Please design the rear cover of a servo motor. It shields the encoder from coolant, knocks and parcel drops, and comes off whenever a technician changes the encoder.

Measured rearward from its joint face, the 56 mm encoder reaches 29 mm, its lead clamp stands 38 mm above the axis, and the leads bend round at about 42. The cover may end anywhere before 80.

The housing in front has a flat rim with a 1.5 mm O-ring standing out of its groove. The cord's centre line is a circle of radius 42.8, with a bay behind each flat, 35.6 wide and reaching out to 45.9. A bore of 82, 3.5 deep, is there for centring. Four M4 x 40 screws stand at (25, 43.5) and each quarter turn (x right seen from behind, y up) and need 11 mm of thread in the housing. The outline is a 96 mm square with 18 mm corner channels. IP65; 20,000 a year.

A closed box with thin walls, made 20,000 times a year, is a die casting; A380 takes the knocks. It is 54.5 mm long with a 2.5 mm back wall, so 52 mm are free inside and the leads bend without touching.

The screws are 40 long and need 11 in the housing, so their heads seat 29 behind the joint. From there back the corners are scalloped, which lets a key reach them straight from the rear. Under each head 4.5 mm of metal remain, above a cored pocket.

For centring, four ribs inside run past the rim as tongues, 3 long. The ribs are 6 wide at the back wall, and their draft leaves the tongues about 4.1 wide. They are turned to 81.88, 0.12 under the bore. They stand at 45°, clear of the bays.

The rim is faced flat to press the O-ring, and a chamfer inside its mouth lets the facing cut run out. Outer walls and ribs have 1° of draft and the rest of the inside 1.3°.

CAD program (CadQuery, mm):

```python
"""Encoder cover."""

import math
import cadquery as cq

FRAME, FLAT, CHANNEL_R = 96, 60, 7.5
HALF = FRAME / 2
COVER_L = 54.5
COVER_DRAFT = 1
CORE_DRAFT = 1.3
STOCK, LEAD_IN, CAST_R, CORE_R = 0.5, 0.5, 1.5, 0.8
WALL = 2.5
RELIEF_SKIN = 1.5
RELIEF_R = 2.3
SCREW_FLOOR = 4.5
COVER_RELIEF_L = 47
GASKET_GROOVE_W = 2.1
GASKET_LAND = 1
GASKET_R, GASKET_X, GASKET_Y, GASKET_BEND = 42.8, 17.8, 45.9, 4.2
COVER_SCREW_AT = (25, 43.5)
SCREW_HOLE = 4.5
REGISTER_PLAY = 0.06
GROOVE_AT, GROOVE_R, GROOVE_Z, COVER_EDGE_R, COVER_BACK_R = (19.5, 39), 4, 29, 2.2, 1.2
COVER_SEAT_D = 82
TONGUE_L = 3
TONGUE_W = 6
TONGUE_R = 38


def polar(r, angle):
    return r * math.cos(math.radians(angle)), r * math.sin(math.radians(angle))


def round_about(at, count=4):
    """A place, repeated evenly about the axis."""
    return [polar(math.hypot(*at), math.degrees(math.atan2(at[1], at[0])) + k * 360 / count) for k in range(count)]


COVER_SCREWS = round_about(COVER_SCREW_AT)


def quartered(*steps):
    """An outline of lines and tangent arcs, from the clockwise quarter that repeats about the axis."""
    _, x, y = steps[-1]
    outline = cq.Workplane("XY").moveTo(-y, x)
    for turn in range(4):
        for kind, x, y in steps:
            for _ in range(turn):
                x, y = y, -x
            if kind == "line":
                outline = outline.lineTo(x, y)
            else:
                outline = outline.tangentArcPoint((x, y), relative=False)
    return outline.close()


def body_outline(scalloped=False):
    flat, edge_r = FLAT / 2, COVER_EDGE_R
    channel = flat + CHANNEL_R
    if scalloped:
        x, y = GROOVE_AT
        # the round between the scallop and the channel
        round_y = y - edge_r
        round_x = channel - math.sqrt((CHANNEL_R + edge_r) ** 2 - (channel - round_y) ** 2)
        t = edge_r / (CHANNEL_R + edge_r)
        corner = [
            ("line", x - edge_r, HALF),
            ("arc", x, HALF - edge_r),
            ("line", x, y + GROOVE_R),
            ("arc", x + GROOVE_R, y),
            ("line", round_x, y),
            ("arc", round_x + t * (channel - round_x), round_y + t * (channel - round_y)),
        ]
    else:
        corner = [
            ("line", flat - edge_r, HALF),
            ("arc", flat, HALF - edge_r),
            ("line", flat, channel),
        ]
    return quartered(
        *corner,
        ("arc", channel, flat),
        ("line", HALF - edge_r, flat),
        ("arc", HALF, flat - edge_r),
    )


def gasket_outline(grow=0.0):
    """The middle of the cover's O-ring, or a line beside it: round under the channels, with a bay behind each flat."""
    r, x, y = GASKET_R + grow, GASKET_X + grow, GASKET_Y + grow
    outer, inner = GASKET_BEND + grow, GASKET_BEND - grow
    bend_x = x + inner
    bend_y = math.sqrt((r + inner) ** 2 - bend_x**2)
    t = r / (r + inner)
    return quartered(
        ("line", x - outer, y),
        ("arc", x, y - outer),
        ("line", x, bend_y),
        ("arc", t * bend_x, t * bend_y),
        ("arc", t * bend_y, t * bend_x),
        ("arc", bend_y, x),
        ("line", y - outer, x),
        ("arc", y, x - outer),
    )


def room_outline():
    """The inside of the cover."""
    return gasket_outline(-GASKET_GROOVE_W / 2 - GASKET_LAND)


def drafted(outline, wide_z, narrow_z, angle, end_r=0):
    """A prism that narrows from one height to the other, with its narrow end rounded."""
    prism = outline.extrude(abs(narrow_z - wide_z), taper=angle)
    if end_r:
        prism = prism.faces(">Z").edges().fillet(end_r)
    if narrow_z < wide_z:
        prism = prism.mirror("XY")
    return prism.translate((0, 0, wide_z))


def relief(end, mouth_z, floor_z):
    """A pocket in the right (1) or left (-1) end of the top flat, outside the gasket's land."""
    grow = GASKET_GROOVE_W / 2 + GASKET_LAND
    r, x, bend = GASKET_R + grow, GASKET_X + grow, GASKET_BEND + grow
    bend_x, bend_y = x - bend, GASKET_Y + grow - bend
    side, top = FLAT / 2 - RELIEF_SKIN, HALF - RELIEF_SKIN
    # centres of the corner rounds
    right, upper, left = side - RELIEF_R, top - RELIEF_R, x + RELIEF_R
    right_y = math.sqrt((r + RELIEF_R) ** 2 - right**2)
    left_y = math.sqrt((r + RELIEF_R) ** 2 - left**2)
    upper_x = bend_x + math.sqrt((bend + RELIEF_R) ** 2 - (upper - bend_y) ** 2)
    t, u = r / (r + RELIEF_R), bend / (bend + RELIEF_R)
    outline = (
        cq.Workplane("XY")
        .moveTo(end * upper_x, top)
        .lineTo(end * right, top)
        .tangentArcPoint((end * side, upper), relative=False)
        .lineTo(end * side, right_y)
        .tangentArcPoint((end * t * right, t * right_y), relative=False)
        .tangentArcPoint((end * t * left, t * left_y), relative=False)
        .tangentArcPoint((end * x, left_y), relative=False)
        .lineTo(end * x, bend_y)
        .tangentArcPoint((end * (bend_x + u * (upper_x - bend_x)), bend_y + u * (upper - bend_y)), relative=False)
        .tangentArcPoint((end * upper_x, top), relative=False)
        .close()
    )
    return drafted(outline, mouth_z, floor_z, CORE_DRAFT, CORE_R)


def turned(*profile):
    """A solid of revolution about z, from corners given as (diameter, z)."""
    return cq.Workplane("XZ").polyline([(d / 2, z) for d, z in profile]).close().revolve(360, (0, 0, 0), (0, 1, 0))


def encoder_cover_casting():
    casting = drafted(body_outline(), -STOCK, GROOVE_Z, COVER_DRAFT)
    # behind the screws' seats the corners are scalloped
    casting = casting.union(drafted(body_outline(scalloped=True), -STOCK, COVER_L, COVER_DRAFT, COVER_BACK_R))
    casting = casting.cut(drafted(room_outline(), -STOCK, COVER_L - WALL, CORE_DRAFT, CORE_R))
    # a chamfer at the mouth, into which the rim's facing cut runs out
    casting = casting.cut(turned((0, -STOCK), (COVER_SEAT_D + 2 * STOCK, -STOCK), (COVER_SEAT_D - 2 * STOCK, STOCK), (0, STOCK)))
    # four ribs, whose ends stand out as locating tongues
    rib_end = COVER_SEAT_D / 2 + 1.4
    rib_outline = (
        cq.Workplane("XY")
        .center((TONGUE_R + rib_end) / 2, 0)
        .rect(rib_end - TONGUE_R - 2 * CAST_R, TONGUE_W - 2 * CAST_R)
        .offset2D(CAST_R)
    )
    rib = drafted(rib_outline, COVER_L - WALL + 0.5, -TONGUE_L, COVER_DRAFT)
    for k in range(4):
        casting = casting.union(rib.rotate((0, 0, 0), (0, 0, 1), 45 + 90 * k))
    # cored pockets
    for end, floor in ((1, GROOVE_Z - SCREW_FLOOR), (-1, COVER_RELIEF_L)):
        pocket = relief(end, -STOCK, floor)
        for k in range(4):
            casting = casting.cut(pocket.rotate((0, 0, 0), (0, 0, 1), 90 * k))
    return casting


def tongue():
    """The outline of the cover's locating tongues, from their tips to the rim."""
    d = COVER_SEAT_D - 2 * REGISTER_PLAY
    return [(d - 2 * LEAD_IN, -TONGUE_L), (d, LEAD_IN - TONGUE_L), (d, 0)]


cover = encoder_cover_casting()
cover = cover.intersect(turned((0, -TONGUE_L), *tongue(), (2 * FRAME, 0), (2 * FRAME, COVER_L + 1), (0, COVER_L + 1)))
cover = cover.cut(cq.Workplane("XY").pushPoints(COVER_SCREWS).circle(SCREW_HOLE / 2).extrude(COVER_L))

result = cover
```
